This part closes the underside of a centrifugal pump's chamber, deep in a coolant tank, and lets liquid in from below. Sizes are from the shaft's axis, with 0° toward the delivery duct and angles anticlockwise from above.

- The spiral chamber reaches 38.5 mm out near 10° and widens anticlockwise to 47.5 mm at 345°. The pump body round it is 93 mm across outside, centred 1.5 mm toward 0° and 2.5 mm toward 270°. The delivery duct's foot is 30 mm square outside, centred 52 mm out at 0°, and must be closed too.
- M4 tapped holes in the pump body: 54 mm at 36°, 47 mm at 110°, 46.5 mm at 219°, 52.5 mm at 337°.
- A 75 mm impeller turns 0.4 mm above this part. Its upper intake is 34 mm across, and both sides should see equal pressure.
- Chamber pressure is 1 bar; slight leakage into the tank is harmless.
- The pump hangs from a flange at the tank's top. Lifted out, it is set down on this face, so nothing may stand proud.
- The coolant carries grit. 3,000 are needed a year.

The cover is both a lid and a wear face, so it is a flat plate of cast iron, sand cast and then milled over its whole upper face, where it seats on the pump body and where the vanes pass.

It is 5 mm thick. Treated as a plain disc of 47.5 mm radius under 0.1 N/mm², it sees 1.24 × 0.1 × (47.5 / 5)² = 11 MPa. Even doubled at the edge of the central hole, that is low for iron.

The intake is 34 mm, equal to the upper one, so that pressure acts on equal areas of the impeller's two sides. A 2 mm chamfer underneath eases the liquid in.

The outline is drawn round the pump body's 93 mm circle and the four screw positions and carried out over the duct's foot, so one plate closes both chamber and duct. Holes of 4.5 mm clear the M4 screws, and 90° countersinks 9.2 mm wide take their heads below the sole. There is no gasket groove, since a leak only returns to the tank.

The model, in build123d:

```python
"""Casing cover."""

import math
from build123d import *

COVER_T = 5
COVER_HOLE = 4.5
COUNTERSINK_D = 9.2
EYE_D = 34  # both intakes alike, so that the impeller's two sides hold the same pressure
CASING_D = 93
CASING_AT = (1.5, -2.5)
LUGS, LUG_D = [(54, 36), (47, 110), (46.5, 219), (52.5, 337)], 14  # radius and angle
RISER_W = 30
RISER_R = 11
RISER_FOOT_X = 52
DOWN = Rot(180, 0, 0)


def polar(radius, angle):
    return radius * math.cos(math.radians(angle)), radius * math.sin(math.radians(angle))


LUG_PLACES = [polar(*lug) for lug in LUGS]


def turned(*corners):
    """A solid of revolution about z from corners (radius, z) or (radius, z, fillet)."""
    with BuildPart() as part:
        with BuildSketch(Plane.XZ) as section:
            Polygon(*[corner[:2] for corner in corners], align=None)
            for r, z, *radius in corners:
                if radius:
                    fillet(section.vertices().sort_by_distance((r, z, 0))[0], radius[0])
        revolve(axis=Axis.Z)
    return part.part


def casing_outline():
    """The volute's outside, drawn out to the screw lugs."""
    with BuildSketch() as outline:
        with Locations(CASING_AT):
            Circle(CASING_D / 2)
        with Locations(*LUG_PLACES):
            Circle(LUG_D / 2)
        make_hull()
    return outline.sketch


def cover_outline():
    with BuildSketch() as outline:
        add(casing_outline())
        with Locations((RISER_FOOT_X, 0)):
            RectangleRounded(RISER_W, RISER_W, RISER_R)
    return outline.sketch


with BuildPart() as part:
    extrude(cover_outline(), COVER_T)
    add(turned((0, 0), (EYE_D / 2 + 2, 0), (EYE_D / 2, 2), (EYE_D / 2, COVER_T), (0, COVER_T)), mode=Mode.SUBTRACT)  # lower intake
    with Locations(*[Pos(x, y) * DOWN for x, y in LUG_PLACES]):
        CounterSinkHole(COVER_HOLE / 2, COUNTERSINK_D / 2, counter_sink_angle=90)

result = part.part
```
